- Keeps a sprung wheel upright: it joins the top of the wheel's carrier to the shock tower on a small rover.
- Both neighbours offer a screw with a shoulder 4 mm in diameter and 5.2 long. The two shoulders are parallel and 42 mm apart.
- The link swings on both, from 4° down to 17° up.
- It is pushed or pulled with up to 40 N, which is three times the steady load on a side slope.
- At the front wheels its outer eye turns beside a flat wall of the carrier, 4.5 mm from the shoulder's axis.
- Free play along the shoulders should stay under 0.5 mm.
- Works in grit and damp at up to 45 °C. Twenty a year.

A two-eyed strut at twenty a year is a simple piece to sinter in PA12, which also runs dry on a steel shoulder. Bushes would add parts for a swing of 21°.

The eyes are 4.8 wide on a 5.2 shoulder, so the screw can be driven tight and the link still turns, with 0.4 of play. Their holes are 4.2 for the 4 mm shoulder. The outside is 7.5, which leaves 4.5 − 3.75 = 0.75 to the front carrier's wall.

The weakest section is across an eye: (7.5 − 4.2) × 4.8 = 15.8 mm², so 40 N gives 2.5 MPa. Strength is no issue, and the bar between the eyes can be lightened. It is 4.8 × 4.4 with a groove down each side, an H section that keeps its material at the top and bottom.

The model, in build123d:

```python
"""Upper link."""

from build123d import *

SIDES = (-1, 1)
STEP_D = 4
EYE_W = 4.8  # width of the eyes, on shoulders 5.2 long
LEAD_IN = 0.3
ARM_L = 42
Y = Vector(0, 1, 0)
CUT = Mode.SUBTRACT
ON_FLOOR = (Align.CENTER, Align.CENTER, Align.MIN)


def block(x, y, z, mode=Mode.ADD):
    """A box between two values on each axis."""
    with Locations(tuple(sum(span) / 2 for span in (x, y, z))):
        Box(*(abs(span[1] - span[0]) for span in (x, y, z)), mode=mode)


def rod(start, way, d, length, mode=Mode.ADD):
    """A cylinder from start along way."""
    with Locations(Plane(start, z_dir=way)):
        Cylinder(d / 2, length, align=ON_FLOOR, mode=mode)


def bore(start, way, d, depth):
    rod(start, way, d, depth, CUT)


def seat(start, way, d, depth, lead=LEAD_IN):
    """A bore with a lead-in chamfer."""
    bore(start, way, d, depth)
    with Locations(Plane(start, z_dir=way)):
        Cone(d / 2 + lead, d / 2, lead, align=ON_FLOOR, mode=CUT)


def both(half):
    return -half, half


with BuildPart() as link:
    block((0, ARM_L), both(EYE_W / 2), both(2.2))
    for way in SIDES:
        block((6, ARM_L - 6), (way * 1.2, way * EYE_W), both(1), CUT)  # H section
    for x in (0, ARM_L):
        rod((x, -EYE_W / 2, 0), Y, 7.5, EYE_W)
        seat((x, -EYE_W / 2, 0), Y, STEP_D + 0.2, EYE_W)

result = link.part
```
